Below the doorway of a robot's cabinet, the floor frame would lie open to dirt and fingers. One cover is needed per robot, 200 a year. Datum: robot centre, heights from the floor; the door side is −y.
- A steel trim surrounds the frame: 852 x 548 mm inside, corners R41, top edge at z 317. The cover should end flush with it.
- Door arms sweep over it at z 319.
- Two frame tubes, 30 mm wide at x ±320, end at y −251.5 with their tops at z 318.
- Beside them stand sleeves of 30 mm diameter at (±350, −235.65), equally high.
- A frame tube runs along x with its front face at y −211.
- The compartment is 608 mm wide, and its floor has its underside at z 329. The gap below it must be closed too.

The cover joins a steel trim that is welded and painted, so it is steel as well: S235, 1.5 mm, laser-cut and flanged, then welded in and coated with the frame. Its top lies at z 317, flush with the trim and 2 mm below the arms.

The front follows the trim's inside, R41 corners included. The sheet runs back to the frame tube, and there a 608 mm long flange turns up to z 329 and meets the compartment's floor. Its back face is at y −212.5, 1.5 mm ahead of the tube.

Frame tubes and sleeves stand higher than the sheet, so one notch on each side takes both, from x 304 to 365.5. It keeps 0.5 mm from the tube's end and from the sleeve, whose curve it follows with a rounded corner. In front of each notch 22 mm of sheet remains, which keeps the cover in one piece.

The part in CadQuery (millimetres):

```python
"""Sill cover. Lies flush in the trim, under the lower arms, and is notched round cross tubes and sleeves; its back edge stands up to the floor pan."""

import cadquery as cq

SEAM = 0.5
CAB_L, CAB_W, CAB_R = 856, 552, 43
TRIM_T = 2
TRIM_TOP = 317
TUBE_W = 30
UPRIGHT, UPRIGHT_X = 25, 320
COVER_Y = -212.5  # a cover closes the trim under the doorway as far as here
SKIN_T = 1.5
JAMB_Y = -251.5
SHIM_T = 2
LINER_X = UPRIGHT_X - UPRIGHT / 2 - SHIM_T
LINER_LOW = 329
INSIDE_X = LINER_X - SKIN_T
LINK_X = 350
SLEEVE_D = 2 * (LINK_X - UPRIGHT_X) - TUBE_W

low, flat, sleeve = TRIM_TOP - SKIN_T, COVER_Y - 2 * SKIN_T, SLEEVE_D / 2 + SEAM
front, notch_y = TRIM_T - CAB_W / 2, JAMB_Y - SEAM

plate = (
    cq.Workplane("XY", origin=(0, front, low))
    .box(CAB_L - 2 * TRIM_T, flat - front, SKIN_T, centered=(True, False, False))
    .edges("|Z and <Y")
    .fillet(CAB_R - TRIM_T)
)

# one opening from sleeve to sleeve; the bent sheet fills it between the notches
notch = (
    cq.Workplane("XY", origin=(0, notch_y, low))
    .box(2 * (LINK_X + sleeve), CAB_W, SKIN_T, centered=(True, False, False))
    .edges("|Z and <Y")
    .fillet(sleeve)
)

folded = (
    cq.Workplane("YZ")
    .moveTo(notch_y, low)
    .lineTo(flat, low)
    .tangentArcPoint((COVER_Y, low + 2 * SKIN_T), relative=False)
    .lineTo(COVER_Y, LINER_LOW)
    .lineTo(COVER_Y - SKIN_T, LINER_LOW)
    .lineTo(COVER_Y - SKIN_T, TRIM_TOP + SKIN_T)
    .tangentArcPoint((flat, TRIM_TOP), relative=False)
    .lineTo(notch_y, TRIM_TOP)
    .close()
    .extrude(INSIDE_X, both=True)
)

result = plate.cut(notch).union(folded)
```
